- A window that closes the lower end of a microscope adapter against dust.
- It sits in a 25.1 mm bore against a shoulder that is open to 23.5 mm.
- An O-ring holds it by the rim: 24.5 mm bore, 1.5 mm cord, in a groove 27.4 mm across that runs from 0.5 to 2.5 mm below the shoulder.
- The window is pushed in from below, through the ring, by hand.
- It lies in the converging beam. The field stop above is placed for an image lifted by 1 mm, within 0.1 mm.
- Cleaned with a blower and lens tissue; 10 to 40 °C.
- 400 a year.

A flat plate lifts the image by its thickness times (1 − 1/n). Borosilicate has an index of about 1.47, so 3 mm gives 0.96 mm, inside the tolerance. Acrylic would do the same optically but scratches under repeated wiping.

The diameter is 25 mm, 0.1 mm under the bore, so metal never grips the glass. Between rim and groove floor there is 1.2 mm for the 1.5 mm cord, a squeeze of 20%.

Both edges have a bevel 0.5 mm high that narrows the face to 24.4 mm. That is just under the ring's 24.5 mm bore, so the glass enters the ring before it stretches it, and no sharp edge cuts the rubber. The 2 mm of straight rim left between the bevels lies exactly opposite the groove. Discs are cut from 3 mm sheet, ground on the rim and bevels, and polished.

CAD program (build123d, mm):

```python
"""Dust glass."""

from build123d import *

EDGE = 0.3  # broken edges
LEAD = 0.5  # lead-in chamfers
GLASS_D = 25
GLASS_T = 3
UP = (Align.CENTER, Align.CENTER, Align.MIN)


def boss(d, z, height, mode=Mode.ADD):
    with Locations((0, 0, z)):
        Cylinder(d / 2, height, align=UP, mode=mode)


def cone(lower_d, upper_d, z, height, mode=Mode.SUBTRACT):
    with Locations((0, 0, z)):
        Cone(lower_d / 2, upper_d / 2, height, align=UP, mode=mode)


with BuildPart() as glass:
    cone(GLASS_D - 2 * EDGE, GLASS_D, 0, LEAD, Mode.ADD)
    boss(GLASS_D, LEAD, GLASS_T - 2 * LEAD)
    cone(GLASS_D, GLASS_D - 2 * EDGE, GLASS_T - LEAD, LEAD, Mode.ADD)

result = glass.part
```
